This small connector joins toy building pieces at a right angle. Each robot has two, so 40,000 a year.

In one place it stands on a flat face, on a peg that rises 5 mm. The peg is 8.1 mm at its root and 8.3 mm over its sprung bead, and has a collar 8.7 mm across that stands 0.4 mm out of the face, bevelled to 8 mm at its top.

In the other it sits on an axle between two gears whose faces are 10 mm apart. The axle passes right through; it is a cross, 7.8 mm over ribs 2.2 mm thick, with a round band 7.8 mm across and 1.5 mm long at each end of this hole. There the piece must neither rattle nor spin freely, yet a child must be able to slide it off.

On each side of this first hole, 10 mm away, we want a free 8.1 mm through hole square to it, for the child's own additions. Loads are only the weight of small trim.

One hole has to hold both a peg and an axle, so I give its two halves different sizes. From one face it is a peg socket, 8.1 mm across and 5.4 mm deep, with a chamfer for the collar. From the other it starts at 7.82 mm and narrows to about 7.72 mm, so the 7.8 mm axle enters freely and then becomes a light push fit. To slide on or off, this half must also pass one of the axle's bands, which touches all round, so the pull is firmer there. The fit is at most 0.08 mm tight, while hole and axle may each come out 0.05 mm off: the worst pairs would be 0.02 mm loose and spin, or 0.18 mm tight and stick. So the slide's pin for this half must start 0.1 mm thicker, which brings the tightest pair back to 0.08 mm, and be ground down to suit moulded axles before the run.

The gap between the gears sets 10 mm along this hole. Three stations at 10 mm pitch make the rod 30 mm long, with round ends. The outer two holes run square to the middle one.

It is an ABS moulding. Two slides meet inside the middle hole, and the step between its halves lies where they meet. Around that hole both faces are cored 3 mm deep, which leaves a tube in place of a solid block that would sink as it cools.

CAD program (CadQuery, mm):

```python
"""Dual rod. The round hole across its middle takes a peg from one side; its other half is a light push fit on an axle.
The origin is the rod's middle. The peg enters from y = -5, so +y is up where the piece stands on its peg."""

import math
import cadquery as cq

PITCH = 10                      # hole pitch, and the section of every rod
HALF = PITCH / 2
HOLE = 8.1                      # peg and bearing hole at its mouth
RING = 9.96                     # the tube round a hole
SKIN = 1                        # side wall of a rod
DRAFT = 0.6
SOCKET_SHORT = 5.4
LEAD = 0.4                      # lead-in chamfer
AXLE = 7.8
CORE_DEEP = 3
SLOPE = math.tan(math.radians(DRAFT))


def turned(plane, points):
    """A solid turned about the plane's y axis from (radius, height) points."""
    return cq.Workplane(plane).polyline(points).close().revolve(360, (0, 0), (0, 1))


def peg_hole():
    """Through hole along z, cored from both faces and narrowest in the middle."""
    return turned("XZ", [
        (0, -HALF),
        (HOLE / 2 + LEAD, -HALF),
        (HOLE / 2, -HALF + LEAD),
        (HOLE / 2 - HALF * SLOPE, 0),
        (HOLE / 2, HALF - LEAD),
        (HOLE / 2 + LEAD, HALF),
        (0, HALF),
    ])


def cross_station():
    """Where a hole runs across a rod, both faces are cored out, so that its tube shows."""
    pocket = (
        cq.Workplane("XY")
        .workplane(offset=-HALF)
        .rect(PITCH + 2, PITCH - 2 * SKIN)
        .extrude(CORE_DEEP, taper=DRAFT)
        .mirror("XY", union=True)
    )
    wide = (PITCH + 0.5) / 2
    narrow = wide - HALF * math.tan(math.radians(2))
    post = turned("XZ", [(0, -HALF), (narrow, -HALF), (wide, 0), (narrow, HALF), (0, HALF)])
    tube = cq.Workplane("XZ").circle(RING / 2).extrude(HALF, both=True)
    return (
        pocket
        .cut(post.translate((-PITCH, 0, 0)))
        .cut(post.translate((PITCH, 0, 0)))
        .cut(tube)
    )


def cross_hole():
    """Peg socket from y = -5 that meets the axle hole from y = 5."""
    axle = (AXLE + 0.02) / 2
    floor = SOCKET_SHORT - HALF
    return turned("XY", [
        (0, -HALF),
        (HOLE / 2 + LEAD, -HALF),
        (HOLE / 2, -HALF + LEAD),
        (HOLE / 2 - SOCKET_SHORT * SLOPE, floor),
        (axle - (PITCH - SOCKET_SHORT) * SLOPE, floor),
        (axle, HALF),
        (0, HALF),
    ])


result = (
    cq.Workplane("XY")
    .slot2D(3 * PITCH, PITCH)
    .extrude(HALF, both=True, taper=DRAFT)
    .cut(peg_hole().translate((-PITCH, 0, 0)))
    .cut(peg_hole().translate((PITCH, 0, 0)))
    .cut(cross_station())
    .cut(cross_hole())
)
```
